The stationary core of a drone's outrunner motor: it holds the stator and the shaft's bearings, and closes the electronics room below. Six per aircraft, 900 a year.

Heights are from the tops of four screw posts, at (±13, ±14) from the motor's axis, whose M3 screws come from below. The room is a 68 mm bore that ends at 5 mm. Rain must stay out of it.

The stator has a 26 mm bore; its stack lies from 12 to 27 mm, with windings 2.5 mm below that. Two bearings, 10 x 19 x 5, lie at 0 to 5 mm and 25 to 30 mm. The rotating bell comes down to 6 mm outside, and its cap to 32 mm above, with a 12.6 mm hub that reaches down to the upper bearing at 30 mm. Three phase leads of 2.4 mm pass up at (24.5, 10.5).

It bears 2.4 N m of torque and 63 N of lift. Weight matters.

Bearings and stator must share one axis or the air gap varies, so I turn both seats on one piece of 6061. A single 19.03 mm bore takes both bearings, bonded, and a lip at the top stops the upper one. The stator is bonded on a 25.94 mm post and rests on a 29 mm shoulder.

The 67.9 mm flange fills the room's bore. A groove in its rim, with a 66.4 mm floor, holds a 1 mm O-ring squeezed by 20 %. The flange ends level with the room, 1 mm under the bell.

A solid flange would be heavy. I mill its underside to a 1.5 mm web and leave four ribs from the hub to the screws, which lie 19 mm out. At peak torque each screw takes 2.4 / (4 x 0.0191), or about 31 N. Under the stator's shoulder the post is waisted to 24 mm, also for weight. A 7 mm hole takes a sealing grommet for the three leads.

The part in FreeCAD (millimetres):

```python
"""Stator carrier. The tops of the screw posts are at z = 12 here, so each z is 12 mm more than the brief's height."""

import math
import FreeCAD as App
import Part
from FreeCAD import Vector

BOND = 0.03  # play of a bearing's outer ring for retaining compound
POD_TOP = 17
CAVITY_D = 68
POST_D = 6.6
POST_TOP = 12
MOTOR_SCREWS = [(-13, 14), (-13, -14), (13, 14), (13, -14)]
CARRIER_D, CARRIER_RIM_Z, CARRIER_TOP, CARRIER_LIP_D = CAVITY_D - 0.1, 13.8, 43, 17
CARRIER_WEB_Z, CARRIER_RIM_BORE, CARRIER_HUB_D, CARRIER_WAIST, CARRIER_RIB_ROUND = 15.5, 64, 24, (17.5, 22.5), 3.5
POD_SEAL_GROOVE = (66.4, 14.7, 16.1)
STATOR_BORE = 26
STATOR_Z = 24
STATOR_SEAT_D = 29
PHASE_HOLE = (24.5, 10.5, 7)
MOTOR_BEARING = (10, 19, 5, 12.9)
BEARING_Z = (12, 37)


def rounds(places, d, start, end):
    """Round bosses or holes along the z axis."""
    return [Part.makeCylinder(d / 2, end - start, Vector(x, y, start)) for x, y in places]


def slot(a, b, width):
    """A slot with round ends about a and b."""
    a, b = Vector(*a), Vector(*b)
    along = (b - a).normalize() * (width / 2)
    side = Vector(-along.y, along.x, 0)
    return Part.Face(Part.Wire([
        Part.LineSegment(a - side, b - side).toShape(),
        Part.Arc(b - side, b + along, b + side).toShape(),
        Part.LineSegment(b + side, a + side).toShape(),
        Part.Arc(a + side, a - along, a - side).toShape(),
    ]))


def turned(profile):
    """Revolves (diameter, z) points about the z axis."""
    points = [Vector(d / 2, 0, z) for d, z in profile]
    face = Part.Face(Part.makePolygon(points + points[:1]))
    return face.revolve(Vector(0, 0, 0), Vector(0, 0, 1), 360)


def carrier_ribs():
    """The carrier's hub, with a rib to each screw."""
    height = CARRIER_WEB_Z - POST_TOP
    ribs = Part.makeCylinder(CARRIER_HUB_D / 2, height, Vector(0, 0, POST_TOP))
    # each slot runs through the hub and makes two opposite ribs
    for a, b in ((MOTOR_SCREWS[0], MOTOR_SCREWS[3]), (MOTOR_SCREWS[1], MOTOR_SCREWS[2])):
        bar = slot((*a, POST_TOP), (*b, POST_TOP), POST_D).extrude(Vector(0, 0, height))
        ribs = ribs.fuse(bar)
    ribs = ribs.removeSplitter()
    corners = [e for e in ribs.Edges
               if isinstance(e.Curve, Part.Line) and e.BoundBox.ZLength > height / 2
               and abs(math.hypot(e.CenterOfMass.x, e.CenterOfMass.y) - CARRIER_HUB_D / 2) < 0.01
               and abs(e.CenterOfMass.y) > 1]
    return ribs.makeFillet(CARRIER_RIB_ROUND, corners)


def carrier_blank():
    """The carrier as it leaves the lathe."""
    seat, post = MOTOR_BEARING[1] + BOND, STATOR_BORE - 0.06
    lip, pad = BEARING_Z[1] + MOTOR_BEARING[2], math.ceil(2 * math.hypot(*MOTOR_SCREWS[0]) + POST_D + 1)
    blank = turned([(seat + 0.8, POST_TOP), (pad, POST_TOP), (pad, CARRIER_RIM_Z), (CARRIER_D - 0.8, CARRIER_RIM_Z), (CARRIER_D, CARRIER_RIM_Z + 0.4),
                    (CARRIER_D, POD_TOP), (STATOR_SEAT_D, POD_TOP), (STATOR_SEAT_D, STATOR_Z), (post, STATOR_Z), (post, CARRIER_TOP - 0.5), (post - 1, CARRIER_TOP),
                    (CARRIER_LIP_D, CARRIER_TOP), (CARRIER_LIP_D, lip), (seat, lip), (seat, POST_TOP + 0.4)])
    for floor, low, high in (POD_SEAL_GROOVE, (CARRIER_HUB_D, *CARRIER_WAIST)):
        blank = blank.cut(turned([(floor, low), (CAVITY_D, low), (CAVITY_D, high), (floor, high)]))
    return blank


carrier = carrier_blank()
pocket = Part.makeCylinder(CARRIER_RIM_BORE / 2, CARRIER_WEB_Z - POST_TOP, Vector(0, 0, POST_TOP))
carrier = carrier.cut(pocket.cut(carrier_ribs()))
for hole in rounds(MOTOR_SCREWS, 3, POST_TOP, POD_TOP) + rounds([PHASE_HOLE[:2]], PHASE_HOLE[2], POST_TOP, POD_TOP):
    carrier = carrier.cut(hole)

result = carrier.removeSplitter()
Part.show(result)
```
